- Holds a transformer's two output terminals, 7.5 mm apart; 10,000 a year.
- Datum: top front edge of a rail plate 1.5 mm thick, 10.5 high. Behind it each terminal has a 5.9 x 3.3 mm cell; a catch 2.6 wide stands 0.8 proud at the plate's foot.
- Captive M3 screws, heads 4 mm, stand 17 mm forward on brass bars 3.5 up. At 0.5 Nm each lifts a 6 x 5.4 mm cage, floor 1 mm down when open. The cage's apron, 2.8 wide with its face 21.3 forward, hangs 4 mm below that floor and shuts the way under a raised cage. 2.8 mm wires enter from the front.
- The bars, barbed 5.8 mm wide, carry 6.3 x 0.8 blades 5.5 forward, tips 9.5 up, 0.4 to the right of the screws as seen from the front. The blades' 7.3 mm stems come up through the housing's floor, 0.7 up, and are staked over it to take the push. Insulated receptacles push and pull 80 N.
- Marker pegs: 4.2 x 1.6 mm, 4.7 across their crush ribs, 22 forward. Solder-cover clips: 4.9 x 2.3 mm, 6.65 down.
- Room: 41 mm forward, 32 up, 7 back.
- 40 °C air; V-0; no finger contact; distinct from the orange supply side.

Each blade stands in a 5.9 x 10.5 mm shaft whose rim is 5.3 mm above the tip. That should keep fingers off, to be tested, and leaves 5 mm in all across the blade's thickness for the receptacle.

Two 3 mm hooks drop into the rail's cells and snap over the catches. A pull on a blade tips the front up and presses the hooks further on. Their roots see 80 x 8.6 / (2 x 8.4) = 41 MPa if both share the load. One hook alone would see 82 MPa, so this needs testing.

Snapping on strains a hook by 1.5 x 3 x 0.65 / 10.6² = 2.6 %, hence unfilled PA6, in a V0 grade. It is moulded in grey, against the supply's orange.

The cage pockets open downward for loading and stop the cages turning. Each wire funnel narrows to 3.8 x 3.6 mm, with its lip 0.1 mm above the open cage's floor, so the wire can't slip underneath. Four pips over each screw head keep it captive.

The part in build123d (millimetres):

```python
"""Output housing. Origin: midway between the screws, on top of the bars, 17 mm forward of the brief's datum and 3.5 up; -Y is forward, Z up."""

from math import radians, tan
from build123d import *

DRAFT = 0.5
SLOPE = tan(radians(DRAFT))
STRIP_T = 0.8
PITCH = 7.5
RAIL_FACE = 10.5
RAIL_PLATE = 1.5
CATCH, CATCH_W, CATCH_H = 0.8, 2.6, 2.4
SCREW_D = 3
SCREW_L = 7.9
CAGE_W = 6
CAGE_L = 5.4
OPENING = 3.5
APRON_W = 2.8
APRON_Y = -4.3
BAR_W = 3.8
LEG_Y = 4.2
RIDGE_H = 0.2
FLOOR = -STRIP_T - RIDGE_H - OPENING
GRIP_W = 5.8
GRIP_Z = -2.8
GRIP_H = 3
GRIP_TIGHT = 0.4
STEM_W = 7.3
BLADE_X = 0.4
GRIP_END = GRIP_Z - GRIP_H
OUT_POLES = 2
OUT_BACK = 17
OUT_HOOK = 3
FRONT = -8.2
TOP = 11.3
BROW = 8.7
SEAM = -8
BOTTOM = -16
END_WALL = 0.4
SKIRT_STEP = 0.1
MOUTH_W, MOUTH_TOP, MOUTH_LOW, DRIVER_D = 5, 0.6, -7, 4.2
CEILING, PLAY, PIP, PIP_R, PIP_Z = 6.9, 0.3, 0.25, 0.7, 10.7
SHAFT_W, SHAFT_L, SHAFT_Y = 5.9, 10.5, 11.5
HOOK_Z, HOOK_GAP = -3.5, RAIL_PLATE + 0.05
HOOK_W, HOOK_L, EYE_W, EYE_H = 5.6, 13, CATCH_W + 0.4, CATCH_H + 0.2
EYE_Z = HOOK_Z - RAIL_FACE - 0.1
COVER_T, BAY_W, SILL_Z = 1.2, 6.6, -12.3
CLIP_X = 2.45
CLIP_TOP = -9
CLIP_LOW = -11.3
MARKER_Y = -5
PEG_W = 4.4
PEG_L = 1.8
PEG_H = 2.5


def row(count):
    """Places at the terminal pitch, about the middle."""
    return [(i - (count - 1) / 2) * PITCH for i in range(count)]


def both_sides(half):
    """A symmetric outline from its right half."""
    return half + [(-u, *rest) for u, *rest in reversed(half) if u]


def outline(corners, plane=Plane.XY):
    """A sketch through corners (u, v) or (u, v, radius)."""
    with BuildSketch(plane) as sketch:
        with BuildLine():
            Polyline([c[:2] for c in corners], close=True)
        make_face()
        for u, v, radius in (c for c in corners if len(c) == 3):
            fillet(sketch.vertices().sort_by_distance((u, v, 0))[0], radius)
    return sketch.sketch


def pad(width, y0, y1, z0, z1, xs=(0,), taper=DRAFT, mode=Mode.ADD):
    """Rectangular pads or pockets that start at z0 and narrow toward z1."""
    with BuildSketch(Plane((0, (y0 + y1) / 2, z0), (1, 0, 0), (0, 0, z1 - z0))) as sketch:
        with Locations([(x, 0) for x in xs]):
            Rectangle(width, abs(y1 - y0))
    extrude(sketch.sketch, abs(z1 - z0), taper=taper, mode=mode)


def pole_room(back):
    """The hollow of one pole, loaded from below."""
    flare = (CEILING - BOTTOM) * SLOPE
    wide, y = CAGE_W + 0.2 + 2 * flare, CAGE_L / 2 + 0.15 + flare
    slit = (LEG_Y - 0.2, LEG_Y + STRIP_T)
    with BuildPart() as room:
        pad(wide, -y, y, BOTTOM, CEILING)  # cage guide
        pad(APRON_W + 0.5, APRON_Y - PLAY, 0, BOTTOM, FLOOR + 0.1)  # way of the apron
        pad(wide, 0, back - 1.5, BOTTOM, GRIP_END)  # well of the leg
        pad(BAR_W + PLAY, 0, slit[1] + 0.1, GRIP_END, 3)  # way of the tongue
        if back > SHAFT_Y:
            pad(BAR_W, y + 0.4, slit[1], 3, BROW)  # coring before the shaft
        pad(GRIP_W - GRIP_TIGHT, *slit, GRIP_END, GRIP_Z, taper=0)  # seat of the barbs
    return room.part


def wire_entry():
    """A funnel whose lip stands just over the open cage's floor."""
    lip = FLOOR + 0.1
    with BuildPart() as funnel:
        with BuildSketch(Plane.XZ.offset(-FRONT)), Locations((0, (MOUTH_TOP + MOUTH_LOW) / 2)):
            Rectangle(MOUTH_W, MOUTH_TOP - MOUTH_LOW)
        with BuildSketch(Plane.XZ.offset(PLAY - APRON_Y)) as throat, Locations((0, (lip - STRIP_T) / 2)):
            Rectangle(BAR_W, -STRIP_T - lip)
        loft()
        extrude(throat.sketch, APRON_Y)
    return funnel.part


def screw_well():
    """Its floor takes the screwdriver's thrust, and four pips keep the idling screw from falling out."""
    shank, head, seat = (SCREW_D + PLAY) / 2, DRIVER_D / 2, SCREW_L - 0.1
    with BuildPart() as well:
        revolve(outline([(0, 0), (shank, 0), (shank, seat), (head, seat), (head, TOP), (0, TOP)], Plane.XZ))
        with Locations((0, 0, PIP_Z)), PolarLocations(head + PIP_R - PIP, 4, 45):
            Sphere(PIP_R, mode=Mode.SUBTRACT)
    return well.part


def hook(back, thickness):
    """It reaches through a cell of the rail and its eye snaps over the catch; lifting the housing's front presses it further on."""
    y, tip, draft = back + HOOK_GAP, HOOK_Z - HOOK_L, HOOK_L * SLOPE
    side = [(y, HOOK_Z), (y + draft, tip + 1.6), (y + CATCH, tip), (y + 0.7 * thickness, tip), (y + thickness, HOOK_Z)]
    front = both_sides([(HOOK_W / 2 - draft, tip), (HOOK_W / 2, HOOK_Z)])
    with BuildPart() as arm:
        extrude(outline(side, Plane.YZ), HOOK_W, both=True)
        extrude(outline(front, Plane.XZ), 2 * y, both=True, mode=Mode.INTERSECT)
        pad(EYE_W, back, y + thickness, EYE_Z, EYE_Z + EYE_H, taper=0, mode=Mode.SUBTRACT)
    return arm.part


def underside(back):
    """A housing's lower edge in side view: the seam with its cover, then on to the rail's top."""
    return [(FRONT, SEAM), (LEG_Y + STRIP_T, BOTTOM), (back - (HOOK_Z - BOTTOM) * SLOPE, BOTTOM), (back, HOOK_Z)]


def sill_width(poles):
    return (poles - 1) * PITCH + BAY_W - 0.2


def housing(poles, back, thickness, rear):
    """A terminal housing whose back lies on the rail; thickness: of its hooks; rear: its side view from the hooks up to the top."""
    xs, width, heel = row(poles), poles * PITCH + 2 * (END_WALL - SKIRT_STEP), back + HOOK_GAP + thickness
    side = [(FRONT, BROW - 1), *underside(back), (heel, HOOK_Z), *rear, (FRONT + 1, TOP)]
    arm, hollows = hook(back, thickness), (pole_room(back), wire_entry(), screw_well())
    with BuildPart() as body:
        pad(width, FRONT, heel + 1, BOTTOM, TOP)
        extrude(outline(side, Plane.YZ), width, both=True, mode=Mode.INTERSECT)
        pad(sill_width(poles), FRONT + COVER_T + 0.05, 0, SEAM, SILL_Z)  # a sill with a window a pole for the cover's clips
        with BuildSketch(Plane.XZ.offset(-FRONT - COVER_T)), Locations([(x, (CLIP_TOP + CLIP_LOW) / 2) for x in xs]):
            Rectangle(2 * CLIP_X + 0.15, CLIP_TOP - CLIP_LOW + 0.15)
        extrude(amount=FRONT + COVER_T, taper=DRAFT, mode=Mode.SUBTRACT)
        with Locations([(x, 0, 0) for x in xs]):
            add(arm)
            for hollow in hollows:
                add(hollow, mode=Mode.SUBTRACT)
        socket = (PEG_W, MARKER_Y - PEG_L / 2, MARKER_Y + PEG_L / 2)
        pad(*socket, TOP, TOP - PEG_H, xs, taper=0, mode=Mode.SUBTRACT)
        pad(*socket, TOP - PEG_H, MOUTH_TOP + 1.4, xs, mode=Mode.SUBTRACT)
    return body.part


heel, wall, ledge = OUT_BACK + HOOK_GAP + OUT_HOOK, OUT_BACK + 2, HOOK_Z + 2
xs, half = row(OUT_POLES), STEM_W / 2 + 0.05
gusset = [(heel, ledge), (wall - 0.5, ledge + 5), (wall - 0.5, ledge)]
with BuildPart() as body:
    add(housing(OUT_POLES, OUT_BACK, OUT_HOOK, [(heel, ledge), (wall, ledge), (wall - 0.2, TOP, 0.4)]))
    extrude(outline(gusset, Plane.YZ), (PITCH + EYE_W) / 2, both=True)  # it backs the hooks' roots
    pad(SHAFT_W, SHAFT_Y - SHAFT_L / 2, SHAFT_Y + SHAFT_L / 2, TOP, GRIP_Z, xs, mode=Mode.SUBTRACT)
    seats = [x + BLADE_X for x in xs]  # for the blades' stems
    pad(1, SHAFT_Y - half, SHAFT_Y + half, GRIP_END, GRIP_Z, seats, taper=0, mode=Mode.SUBTRACT)

result = body.part
```
